Someone forcing a lens's focus ring with 2 N·m must be stopped at both ends of its travel by one small piece carried in the ring. It enters from outside through the ring's aluminium wall, which lies between radii 26.25 and 29.0 mm from the lens axis, and may not stand proud; inside, it runs in an arc-shaped recess of the fixed aluminium body, open above, with its floor at radius 24.75 mm, its outer edge at 26.1 mm, and end faces that are flat from 25.35 mm outwards. The recess leaves 1.25 mm below the piece's centre line and 0.8 mm above it, and 20,000 a year are needed for dry outdoor use.

The stop force is 2 / 0.0258 = 78 N, on a piece only 3.75 mm long. It is a special M2 screw, cold headed from C10C steel with a rolled thread and then blackened.

A 90° countersunk head, 3.2 mm across, seats in the ring at radius 28.85 mm, just below the surface. Because the screw tightens on its head, the depth of its tip does not depend on the thread.

Only a plain 1.5 mm end reaches into the recess, so no thread crest strikes the body. It stops at radius 25.1 mm, 0.35 mm off the floor. With the force in the middle of the contact, the lever to the last thread is 0.72 mm: 56 N·mm, about 170 MPa. At the inner end of the contact it would reach about 260 MPa, so forced stops should be tested.

A 0.5 mm slot takes the driver.

The model, in OpenSCAD:

```openscad
// Stop screw. Tightened on its head; only the plain dog reaches into the fixed body's recess.
//
// Origin in the middle of the head's outer face, 28.85 mm from the lens axis; +z points away from that axis.

$fn = 96;
eps = 0.01;

NIP = 0.2;
STOP_HEAD_R = 28.85;
STOP_TIP_R = 25.1;
// countersunk M2 with a plain dog
STOP_HEAD_D = 3.2;
STOP_THREAD_L = 2.4;
STOP_D = 1.5;
STOP_SLOT = [0.5, 0.5];
HEAD_CHAMFER = 0.15;  // measured along the top and along the 45 degree countersink

length = STOP_HEAD_R - STOP_TIP_R;
head_r = STOP_HEAD_D / 2;
dog_r = STOP_D / 2;
nip = HEAD_CHAMFER / sqrt(2);

slot_width = STOP_SLOT[0];
slot_depth = STOP_SLOT[1];

module screw() {
    rotate_extrude()
        polygon([
            [0, 0],
            [head_r - HEAD_CHAMFER, 0],
            [head_r - nip, -nip],
            [1, 1 - head_r],
            [1, -STOP_THREAD_L],
            [dog_r, -STOP_THREAD_L - NIP],
            [dog_r, -length + NIP],
            [dog_r - NIP, -length],
            [0, -length],
        ]);
}

module slot() {
    translate([-(STOP_HEAD_D + 1) / 2, -slot_width / 2, -slot_depth])
        cube([STOP_HEAD_D + 1, slot_width, slot_depth + eps]);
}

difference() {
    screw();
    slot();
}
```
